This part carries the motion of a cam follower to a contact carrier, pushing it 10.5 mm to the left to close a switch and pulling it back to open; 5,000 are made a year. Measured left from the fixed axis of a turning 11 mm shaft, with the contacts open, the 6 mm follower pin sits at 18 mm, with a 4.5 mm tail to be staked flush, and the carrier's peg, 10 long in the direction of travel and 4 wide, at 90; the shaft passes through the part's plane and should keep it in line. There is 2.2 mm of depth between a retaining clip and another moving part, and 21.6 of width centred on the shaft, and if a contact sticks, the pin loads the part steadily with 450 N lengthwise and 290 N sideways, and brief blows come on top. The loads come from a cam, which meets the pin 4.8 mm from the middle of the part's thickness, on the side away from the clip.

A flat strip can do the whole job: 2 mm HC420LA, stamped and zinc plated, 19 mm wide and 119.5 long. It leaves 0.2 of the depth free.

The shaft serves as the guide. It runs in a slot 11.2 wide, with 0.1 play on each side and at least 0.3 to spare at both ends of the stroke. Beside the slot 3.9 mm of steel remains. The peg fits a slot of 10.15 × 4.15, so little motion is lost. The pin's hole has a countersink 0.6 deep, into which the tail is spread, so nothing stands out toward the clip.

At the pin's hole, 450 N on 29 mm² is 16 N/mm². The side load puts about 220 N on the shaft, 23 mm away: 5.1 N m over 119 mm³ adds 43. That makes some 60 N/mm², but the cam also bends the strip flatwise: 450 N at 4.8 mm is 2.2 N m, and if one side of the hole carries it all, 9.7 mm³ adds 223. Some 280 N/mm² in all is twice the 140 at which DC01 may yield, and even with both sides sharing it equally 170 remain. The depth has no room for a thicker strip, so the steel is HC420LA, which yields at 420 or more, 1.5 times the 280. The strips beside the slot, and the blows, have to be proved by test.

The part in CadQuery (millimetres):

```python
"""Short link."""

import cadquery as cq

SEAM_X = -1
BLOCK_WIDTH = 55
BLOCK_X = (SEAM_X - 1.5 * BLOCK_WIDTH, SEAM_X - 0.5 * BLOCK_WIDTH)
STROKE, OPEN_X = 10.5, 6.5  # the second is how far right of its block's middle the carrier's peg lies with the contacts open
CARRIER_PEG = (10, 4)
SHAFT_X = 68
SHAFT_DIA = 11
LINK_THICK = 2  # of HC420LA; DC01 could yield at the pin's hole
LINK_WIDTH = 19
CAM_INNER = 18
FOLLOWER_TAIL = 4.5
FOLLOWER_FLARE = 0.6

PEG_X = [x + OPEN_X - SHAFT_X for x in BLOCK_X]

peg = PEG_X[1]
pin = -CAM_INNER
end = STROKE + 10

strip = (
    cq.Workplane("XY", origin=(peg - 9, 0, 0))
    .box(end - (peg - 9), LINK_WIDTH, LINK_THICK, centered=(False, True, False))
    .edges("|Z")
    .fillet(4)
)

# A follower pin's tail, spread into a countersink at the underside.
strip = (
    strip.faces("<Z")
    .workplane(origin=(pin, 0, 0))
    .cskHole(FOLLOWER_TAIL, FOLLOWER_TAIL + 2 * FOLLOWER_FLARE, 90)
)

strip = (
    strip.faces(">Z")
    .workplane(origin=(peg, 0, 0))
    .slot2D(*[size + 0.15 for size in CARRIER_PEG])
    .cutThruAll()
)

strip = (
    strip.faces(">Z")
    .workplane(origin=(STROKE / 2, 0, 0))
    .slot2D(STROKE + 0.6 + SHAFT_DIA + 0.2, SHAFT_DIA + 0.2)
    .cutThruAll()
)

result = strip
```
